Air bellows on a glove push along the finger with up to 18 N, 9 mm above the cloth. This part passes that push into the fabric and must put nothing hard on the skin side.

Datum: centre of the part on the cloth, x along the finger. An air fitting drops a tongue here, 1.4 mm thick in x and 7 mm wide, ending 2 mm above the cloth. It has to enter from the +y side, because the chain is already assembled. The bellows necks pass 4.2 mm above the cloth. A cap 14 mm long closes over everything. Its inner walls stand at y = ±5.4, and it has lips 10.8 mm long, 1.0 to 1.35 mm above the cloth, reaching in to y = ±4.8. The cap comes off for washing.

There are thirteen per glove: 260,000 a year.

The anchor is sewn on the outside like a button, so the skin meets only thread. ABS gives firm ledges for a snap, and the volume pays for an injection mould.

The block is 14 mm long, 10.7 mm wide and 4.1 mm high, just under the necks. A slot 1.6 mm wide takes the tongue with 0.1 mm on each face. It is open at +y and closed at the other end, which stops the chain in the right place. Rebates 0.6 mm deep and 1.4 mm high receive the cap's lips, and stops at both ends keep the cap from sliding. The sides lean inward above them to spread the cap as it goes on.

Two wells leave a 1.2 mm floor with four 1.4 mm needle holes, at x = ±3.9. The push tips the block with 18 N x 9 mm = 162 N mm. About the front edge, the rear stitches resist it at 10.9 mm, with about 15 N.

The part in CadQuery (millimetres):

```python
"""Anchor. Sewn on the outside of the fabric like a button, so nothing hard meets the skin"""

import math
import cadquery as cq

tongue_t, tongue_w, tongue_drop = 1.4, 7, 7
mount_len = 14
mount_w = 12.2
mount_h, mount_flare = 9, 4  # from the fabric to the air way; the sides lean out by this angle
mount_wall, wall, draft, play = 1.2, 1.1, 1, 0.1
lip = 0.6
ledge_h = 1.4
stop_len = 1.5
anchor_h, anchor_floor, well_w = 4.1, 1.2, 7.2
needle_d = 1.4
needle_pitch = 5
well_l = (mount_len - tongue_t) / 2 - play - 2 * wall
well_x = mount_len / 2 - wall - well_l / 2


def tan(degrees):
    return math.tan(math.radians(degrees))


seat_r = mount_w / 2 - mount_wall
anchor_w = 2 * (seat_r + (mount_h - ledge_h) * tan(mount_flare) - play)
top_w = anchor_w - 2 * (anchor_h - ledge_h) * tan(mount_flare + draft)

slot = tongue_t + 2 * play
wells = [(-well_x, 0), (well_x, 0)]

anchor = cq.Workplane("XY").rect(mount_len, mount_w).extrude(anchor_h, taper=draft / 2)

# its leaning sides spread the mount
profile = (
    cq.Workplane("YZ")
    .polyline([
        (-anchor_w / 2, 0),
        (anchor_w / 2, 0),
        (anchor_w / 2, ledge_h),
        (top_w / 2, anchor_h),
        (-top_w / 2, anchor_h),
        (-anchor_w / 2, ledge_h),
    ])
    .close()
    .extrude(mount_len, both=True)
)
anchor = anchor.intersect(profile)

# rebates for the mount's lips, between two stops
rebates = (
    cq.Workplane("XY")
    .pushPoints([(0, -anchor_w / 2), (0, anchor_w / 2)])
    .rect(mount_len - 2 * stop_len, 2 * lip)
    .extrude(ledge_h)
)
anchor = anchor.cut(rebates)

# the tongue slides in from one side
tongue_slot = (
    cq.Workplane("XY", origin=(0, 0, mount_h - tongue_drop - play / 2))
    .center(0, -tongue_w / 2 - 2 * play + anchor_w / 2)
    .rect(slot, anchor_w)
    .extrude(anchor_h)
)
anchor = anchor.cut(tongue_slot)

well_outline = cq.Sketch().push(wells).rect(well_l, well_w).reset().vertices().fillet(0.5)
well_cuts = (
    cq.Workplane("XY", origin=(0, 0, anchor_floor))
    .placeSketch(well_outline)
    .extrude(anchor_h, taper=-draft / 2)
)
anchor = anchor.cut(well_cuts)

needle_holes = (
    cq.Workplane("XY")
    .rarray(2 * well_x, needle_pitch, 2, 2)
    .circle(needle_d / 2)
    .extrude(anchor_floor)
)
anchor = anchor.cut(needle_holes)

result = anchor
```
